Between a drone's battery and its metal tray lies a layer that keeps screw heads off the battery's case and takes up rattle.

- Tray floor: flat over 197 x 137 mm, with two windows of 64 x 68 mm centred 50 mm to each side of the middle.
- Four screw heads on it, 9.5 mm across and 2.75 mm high, at (±70, ±60) from the middle.
- A key must pass at (0, ±26).
- Battery: 6.4 kg, strapped down; 1.5 kN in a hard landing.
- At most 12 mm of height is free.
- It must not shift when the battery is lifted out.
- 120 a year.

Self-adhesive foam sheet stays on the tray by itself when the battery leaves. It is 5 mm thick, which leaves 2.25 mm over the screw heads for the foam to give.

The outline, 195 x 136 mm, stops just short of the tray's bends, so the edges lie flat. The two windows repeat the tray's, since foam over a hole carries nothing. Six 11 mm holes clear the screw heads and the key.

About 17,300 mm² is left to bear. The battery's weight presses on it with 63 N / 17,300 mm² = 3.6 kPa, and a hard landing with 87 kPa. The case meets the screw heads once the foam has given 2.25 mm, or 45% of its thickness. So the sheet must be a firm closed-cell grade whose data sheet shows at most 40%, or 2 mm, at 87 kPa; a soft sponge would let the case down on the screws. A laser cuts the shape straight from the sheet, so 120 a year need no cutting die.

The part in CadQuery (millimetres):

```python
"""Battery pad."""

import cadquery as cq

POST_X = 70
POST_Y = 60
POSTS = [(x, y) for x in (-POST_X, POST_X) for y in (-POST_Y, POST_Y)]
BATTERY_SIZE = (200, 140, 118)
BATTERY_PAD_T = 5
TRAY_BEND = 2
TRAY_PLAY = 0.5
TRAY_SIZE = tuple(size + 2 * (TRAY_PLAY - TRAY_BEND) for size in BATTERY_SIZE[:2])
TRAY_WINDOWS = [(-50, 0), (50, 0)]
TRAY_WINDOW = (64, 68)
TERMINAL_Y = 26

TERMINAL_AT = [(0, -TERMINAL_Y), (0, TERMINAL_Y)]  # plus, minus


def tray_windows(thickness):
    return (
        cq.Workplane("XY")
        .pushPoints(TRAY_WINDOWS)
        .rect(*TRAY_WINDOW)
        .extrude(thickness)
        .edges("|Z")
        .fillet(8)
    )


def make_battery_pad():
    return (
        cq.Workplane("XY")
        .rect(TRAY_SIZE[0] - 2, TRAY_SIZE[1] - 1)
        .extrude(BATTERY_PAD_T)
        .edges("|Z")
        .fillet(8)
        .cut(tray_windows(BATTERY_PAD_T))
        .faces(">Z")
        .workplane(origin=(0, 0, 0))
        .pushPoints(POSTS + TERMINAL_AT)
        .hole(11)
    )


result = make_battery_pad()
```
